This part is the underside of a left prosthetic foot: it rolls on the floor and ties the toe ends of the carbon springs to their heel end. Measured back from the toe tips and up from the floor, two separately bending prongs end at 34.5 mm, 11.5 mm each side of the centreline; with their hard caps they are 12 mm wide, lie 8 to 14 mm above the floor and reach 5 mm further forward. The capped heel leaf, 38 mm wide, ends at 218 mm with its underside 5.5 mm up, and two screw domes hang 7 mm up at 113 mm. Each step of 1,470 N pulls toes and heel apart with about 1.65 kN, in sweat and rain; the shell's cavity is 240 mm long, 70 mm wide at the ball and 58 mm at the heel, with a web 8 mm wide reaching 20 mm back, 18 mm inward of the centreline; 1,000 a year.

The sole has to stretch, take wear and hold the leaves without screws. I choose a stiff polyester elastomer that yields at 27 MPa, and injection mould it, which gives the outline and, with two slides, the pockets in one shot.

Two hoods, open to the rear, take the prongs, and a lip hooks 4.5 mm over the heel leaf's cap. The pull turns at the ends of these pockets, so their roots are round, and the rim behind the heel is about 9 mm thick.

At midfoot the strap keeps about 180 mm²: 1,650 / 180 = 9.2 MPa. It is dished there, 1.8 mm clear of the screw domes, and swells underneath to keep its section. A slit, 4 mm wide in front, runs back to 129 mm, so each side follows its own prong.

The outline is 228 mm long, 63 mm wide at the ball and 52 mm at the heel. Its toe notch is 10 mm wide at the bottom and 25 mm deep.

The part in build123d (millimetres):

```python
"""Base spring."""

import functools
from math import acos, cos, radians, sin, sqrt, tan
from build123d import *

SLOPE = 12                  # of the midfoot joint
MIDFOOT_AT = (100.5, 14.2)  # y, z of the attachment spring's lower front edge
LEAF_W = 36
JOINT_T = 6                 # the attachment spring, along the slope
INSTEP_AT, INSTEP_ANGLE = (100, 26.5), 13.5
TIP_AT = (34.5, 7.8)
TIP_ANGLE = 5
LINER_T = 1
RELIEF_Y = 147.5
PRONG_X = 11.5
PRONG_TIP_W = 12
PRONG_W = LEAF_W - 2 * PRONG_X
PRONG_Y = 52
CROTCH_Y = 62.5
HEEL_END_AT, HEEL_END_T, HEEL_END_ANGLE = (213.5, 5.6), 3.5, 6
HEEL_END_R = 45
SOLE = [(-2, 6.5), (10, 4.3), (22, 2.6), (40, 0.7), (63, 0.02), (84, 0.3), (102, 1.2), (120, 2.9), (138, 4.8),
        (157, 6.1), (176, 4.8), (195, 1.7), (213, 0.02), (230, 1.4)]
BALL_TOP = [(-2, 14), (12, 12.2), (30, 9.7), (50, 7.9), (68, 7.3), (105, 7.3)]
STEP = [(48.5, 24, 0), (52.5, 18.5, 6), (58.5, 8.4, 7), (66, 6.7, 6), (72, 5, 8)]   # back of the hoods
DECK = [(78, 5), (100, 6), (120, 7.8), (138, 9.8), (158, 11.3), (176, 10.1), (195, 7.1), (213, 5.4), (230, 6.4)]
RIM_TOP = [(146, 7.5, 0), (161, 12.9, 12), (195, 14.5, 150), (212, 16, 30), (232, 16, 0)]
GAP_W, GAP_END_W, GAP_END = 4, 3, 129   # the slit ends behind the dish
OUTLINE = [(GAP_W / 2, 1, 2.6), (11.5, 3.4, 15), (22, 17, 45), (27.6, 38, 65), (27.6, 70, 110), (23, 104, 130),
           (24, 150, 400), (26.3, 202, 60), (23.4, 224.8, 12), (0, 229, 58), (-23.4, 224.8, 12), (-26.3, 202, 60),
           (-24.5, 150, 400), (-24, 102, 110), (-35.3, 56, 110), (-36.6, 22, 120), (-34.2, 1.5, 3), (-26, 0.5, 3),
           (-23.2, 25.3, 4.5), (-13.2, 25.3, 4.5), (-8.8, -0.3, 2.6), (-GAP_W / 2, -0.3, 2.6),
           (-GAP_W / 2, 90, 200), (-GAP_END_W / 2, GAP_END, 1.3), (GAP_END_W / 2, GAP_END, 1.3), (GAP_W / 2, 90, 200)]
DRAFT, EDGE_R, SOLE_R, DECK_R, BALL_END = 1, 2, 2.2, 0.8, 77
HOOD = [(25.8, 100, 0), (25.8, 42, 60), (22.3, 20.3, 10.5), (1, 17.2, 36), (-20, 25.3, 12), (-26.3, 39, 25), (-26.3, 100, 0)]
HOOD_Z, HOOD_DRAFT, HOOD_R, HOOD_FOOT_R = 5, 20, 5, 3
ROOF_AT, ROOF_ANGLE = (50, 20.2), 7.5
RIM = [(2, 25.2, 226.9), (8, 24.7, 226.1), (12.5, 24.1, 223.9), (16.5, 23.2, 220.2)]   # z, half width, rear end
RIM_FRONT, RIM_FRONT_W, RIM_R = 148, 45.6, 1.5
WELL_W, WELL_R, LIP, LIP_ANGLE = 38.5, 4.5, 0.5, 11
DISH_AT, DISH_ANGLE, DISH_R = (110, 4.8), 5.5, 70
DISH_FLAT_W, DISH_SIDE_ANGLE, DISH_SIDE_R = 37, 35, 10
SWELL_R, SWELL_T = 110, 4.2
TOE_FLOOR, POCKET_PLAY = ((38, 8.1), -3), 0.3
TOE_CEILING = JOINT_T + LINER_T + 6.3   # over the midfoot joint's face, and parallel to it
TOE_ROOT_R, TOE_ROOF_R = 4, 1.2         # each toe pocket ends round at its floor and ceiling, because the sole's pull turns there
FORK_ROOM, WALL_END_X = 4, 3.2   # the inner walls stop short of the fork, which works forward under load
SEAT_L, SEAT_R, SEAT_CORNER_R, LIP_R = 7, 3.5, 9, 1.8
RIB, RIB_X, RIB_W = [(170, 8.5, 0), (183, 10, 10), (202, 6.4, 20), (207, 6, 0), (207, 4, 0)], 9, 2.4
TOE_CAP_NOSE = 5
TOE_CAP_R = 4
HEEL_CAP_NOSE = 4
HEEL_CAP_T = 2.5
MIDFOOT = Location((0, *MIDFOOT_AT), (SLOPE, 0, 0))
HEEL_SEAT = Location((0, *HEEL_END_AT), (-HEEL_END_ANGLE, 0, 0))


def way(angle):
    return Vector(cos(radians(angle)), sin(radians(angle)))


def beside(line, distance):
    """The parallel, so far to the left."""
    return Vector(line[0]) + way(line[1] + 90) * distance, line[1]


def meet(a, b):
    across = way(b[1] + 90)
    return Vector(a[0]) + way(a[1]) * ((Vector(b[0]) - Vector(a[0])).dot(across) / way(a[1]).dot(across))


def upright(y):
    return (y, 0), 90


def corner(a, b, radius=0):
    point = meet(a, b)
    return point.X, point.Y, radius


def corners(*sides):
    """Corners (x, y, radius) of a closed outline, from its sides: (line, radius at its end)."""
    return [corner(a, b, r) for (a, r), (b, _) in zip(sides, sides[1:] + sides[:1])]


def both_sides(half):
    return half + [(-x, y, r) for x, y, r in reversed(half) if x]


def rounded(points):
    """For each corner (x, y, radius): the start, middle, end and centre of its arc."""
    arcs = []
    for k, (x, y, r) in enumerate(points):
        p = Vector(x, y)
        if not r:
            arcs.append((p, None, p, None))
            continue
        a, b = ((Vector(q[:2]) - p).normalized() for q in (points[k - 1], points[(k + 1) % len(points)]))
        half, inward = acos(a.dot(b)) / 2, (a + b).normalized()
        centre = p + inward * (r / sin(half))
        arcs.append((p + a * (r / tan(half)), centre - inward * r, p + b * (r / tan(half)), centre))
    return arcs


def path(points, close=False):
    """Lines and arcs through corners (x, y, radius)."""
    arcs, edges = rounded(points), []
    for (start, middle, end, _), following in zip(arcs, arcs[1:] + arcs[:close]):
        if middle is not None:
            edges.append(Edge.make_three_point_arc(start, middle, end))
        edges.append(Edge.make_line(end, following[0]))
    return edges


def outline(points, plane=Plane.XY):
    """The face inside corners (x, y, radius)."""
    area = sum(a[0] * b[1] - a[1] * b[0] for a, b in zip(points, points[1:] + points[:1]))
    return plane * Face(Wire(path(points if area > 0 else points[::-1], close=True)))


def between(edges, z):
    """The side view of all that lies between a curve and the level z."""
    a, b = edges[0] @ 0, edges[-1] @ 1
    return Plane.YZ * Face(Wire([*edges, *Wire.make_polygon([b, (b.X, z), (a.X, z), a], close=False).edges()]))


INSTEP = (INSTEP_AT, INSTEP_ANGLE)
JOINT = (MIDFOOT_AT, SLOPE)
TIP, TIP_END = (TIP_AT, TIP_ANGLE), (TIP_AT, SLOPE + 90)


def along_slope(point):
    """How far a point of the side view lies behind the front end of the midfoot joint."""
    return (Vector(point) - Vector(MIDFOOT_AT)).dot(way(SLOPE))


TIP_S = along_slope(TIP_AT)
PRONG_S, CROTCH_S, RELIEF_S = (along_slope(meet(INSTEP, upright(y))) for y in (PRONG_Y, CROTCH_Y, RELIEF_Y))


def heel_plan(grow, width, radius, length=150, plane=Plane.XY, flare=0):
    """The heel spring's end in plan, or what is parallel to it, about the middle of its rear edge; toward the front it widens by flare a side."""
    y = sqrt((HEEL_END_R + grow) ** 2 - (width / 2) ** 2) - HEEL_END_R
    ends = [(-width / 2, y), (-width / 2 - flare, -length), (width / 2 + flare, -length), (width / 2, y)]
    face = Face(Wire([*Wire.make_polygon(ends, close=False).edges(), Edge.make_three_point_arc(ends[-1], (0, grow), ends[0])]))
    return plane * face.fillet_2d(radius, face.vertices().group_by(Axis.Y)[-1])


NOSE_S = TIP_S - TOE_CAP_NOSE


def cap_half_width(s):
    """A toe cap flares from its nose to the prong's full width."""
    return (PRONG_TIP_W + (PRONG_W - PRONG_TIP_W) * (s - NOSE_S) / (PRONG_S - NOSE_S)) / 2


@functools.cache
def toe_pockets():
    """The room for both prongs and their caps, open to the rear."""
    room = corners((TIP, 20), (TOE_FLOOR, 0), (upright(70), 0), (beside(JOINT, 30), 0), (beside(TIP_END, TOE_CAP_NOSE), TOE_ROOT_R))
    rear, flare = PRONG_S + 25, PRONG_S - FORK_ROOM
    wall_end = flare + (CROTCH_S - PRONG_S) * (1 - WALL_END_X / (PRONG_X - PRONG_W / 2))
    sides = [(PRONG_X + hand * (cap_half_width(s) + POCKET_PLAY), s, r) for hand, s, r in ((1, rear, 0), (1, NOSE_S, TOE_CAP_R), (-1, NOSE_S, TOE_CAP_R), (-1, flare, 0))]
    with BuildPart() as pockets:
        extrude(outline(both_sides(sides + [(WALL_END_X, wall_end, 0)]), Plane(MIDFOOT).offset(TOE_CEILING)), -30)
        fillet(pockets.faces().sort_by(MIDFOOT.z_axis)[-1].edges(), TOE_ROOF_R)
        extrude(outline(room, Plane.YZ), LEAF_W, both=True, mode=Mode.INTERSECT)
    return pockets.part


def heel_ring(section):
    """A section (y, z), swept along the heel spring's rear edge."""
    axis = Axis((0, -HEEL_END_R, 0), (0, 0, 1))
    return Solid.revolve(outline([(*p, 0) for p in section], Plane.YZ).rotate(axis, -40), 80, axis)


def lip_z(y):
    """Height of the heel pocket's ceiling over its seat."""
    return HEEL_END_T + HEEL_CAP_T + (HEEL_CAP_NOSE - y) * tan(radians(LIP_ANGLE))


def under_lip(nose, width, squeeze=0):
    """The round-edged shape of the heel pocket and of the cap that fills it, cut off square in front."""
    front, rear = -SEAT_L - 1, nose + 2
    with BuildPart() as room:
        extrude(heel_plan(nose, width, SEAT_CORNER_R, -front), 12)
        fillet(room.edges().group_by(Axis.Z)[0].sort_by(Axis.Y)[1:], SEAT_R)
        add(heel_ring([(rear, lip_z(rear) + squeeze), (rear, 20), (front - 1, 20), (front - 1, lip_z(front - 1) + squeeze)]), mode=Mode.SUBTRACT)
        fillet(room.edges(Select.NEW).sort_by(Axis.Y)[1:], LIP_R)
    return room.part


@functools.cache
def heel_pocket():
    """The room over the seat and under the lip, for the heel spring's end and its cap."""
    return HEEL_SEAT * under_lip(HEEL_CAP_NOSE, WELL_W)


def rim_section(z, half, end):
    plan = [(RIM_FRONT_W / 2, RIM_FRONT, 0), (half, 202, 60), (half - 2.6, end - 3, 10.5), (0, end + 1, 56)]
    return outline(both_sides(plan), Plane.XY.offset(z))


def barrel(drop, radius, reach, height):
    """A piece of a barrel that lies across the strap, with its belly so far under the dish's floor; reach is its angle each way."""
    side = ((DISH_FLAT_W / 2, 0), DISH_SIDE_ANGLE)
    section = both_sides([corner(side, ((0, height), 0)), (DISH_FLAT_W / 2, 0, DISH_SIDE_R)])
    axis = Axis((0, 0, radius), (1, 0, 0))
    return Location((0, *DISH_AT), (DISH_ANGLE, 0, 0)) * Pos(0, 0, -drop) * Solid.revolve(outline(section, Plane.XZ).rotate(axis, -reach), 2 * reach, axis)


@functools.cache
def base_skin():
    """The base spring before its pockets."""
    with BuildPart() as plan:
        extrude(outline(OUTLINE, Plane.XY.offset(-1)), 30, taper=DRAFT)
    with BuildPart() as hoods:
        extrude(outline(HOOD, Plane.XY.offset(HOOD_Z)), 23, taper=HOOD_DRAFT)
        split(bisect_by=Plane(Location((0, *ROOF_AT), (ROOF_ANGLE, 0, 0))), keep=Keep.BOTTOM)
        fillet(hoods.faces().sort_by(Axis.Z)[-1].edges().filter_by_position(Axis.Y, 0, BALL_END), HOOD_R)
    with BuildPart() as ball:
        extrude(between([Edge.make_spline(BALL_TOP)], -1), 50, both=True)
        add(hoods.part)
        fillet(ball.edges(Select.NEW).filter_by_position(Axis.Y, 0, BALL_END), HOOD_FOOT_R)
        add(plan.part, mode=Mode.INTERSECT)
        cut_edges = ball.edges(Select.NEW)
        split(bisect_by=Plane.XZ.offset(-BALL_END), keep=Keep.TOP)
        fillet([e for e in ball.edges() if e in cut_edges and e.center().Z > 1], EDGE_R)
    with BuildPart() as rim:
        loft([rim_section(*row) for row in RIM])
        extrude(between(path(RIM_TOP), 30), 50, both=True, mode=Mode.SUBTRACT)
        fillet(rim.edges(Select.NEW).filter_by_position(Axis.Y, RIM_FRONT + 1, 230), RIM_R)
        extrude(between([Edge.make_spline([(y, z + 3) for y, z in SOLE])], -10), 50, both=True, mode=Mode.SUBTRACT)
        well = heel_plan(-LIP, WELL_W, WELL_R, plane=Plane(HEEL_SEAT).offset(-12))
        extrude(well, 30, dir=Plane(HEEL_SEAT).z_dir, mode=Mode.SUBTRACT)
    with BuildPart() as swelling:
        add(barrel(SWELL_T, SWELL_R, 11.5, 2.6))
        add(plan.part, mode=Mode.INTERSECT)
    with BuildPart() as base:
        add(plan.part)
        split(bisect_by=Plane.XZ.offset(-BALL_END), keep=Keep.BOTTOM)
        add(ball.part)
        extrude(between([Edge.make_spline(SOLE)], -10), 50, both=True, mode=Mode.SUBTRACT)
        fillet(base.edges(Select.NEW).sort_by(Axis.X), SOLE_R)
        step = path(STEP + [(*DECK[0], 0)])
        deck = Edge.make_spline(DECK, [step[-1] % 1, way(5)])
        extrude(between([*step, deck], 40), 50, both=True, mode=Mode.SUBTRACT)
        fillet(base.edges(Select.NEW).sort_by(Axis.X), DECK_R)
        add([rim.part, swelling.part])
    return base.part


skin, pockets = base_skin(), [toe_pockets(), heel_pocket(), barrel(0, DISH_R, 18, 4)]
with BuildPart() as base:
    add(skin)
    extrude(heel_plan(0, WELL_W + 2, SEAT_R / 2, SEAT_L, Plane(HEEL_SEAT).offset(SEAT_R)), SEAT_R + 3, dir=-Plane(HEEL_SEAT).z_dir)
    for x in (-RIB_X, 0, RIB_X):
        extrude(outline(RIB, Plane.YZ.offset(x)), RIB_W / 2, both=True)
    add(pockets, mode=Mode.SUBTRACT)

result = base.part
```
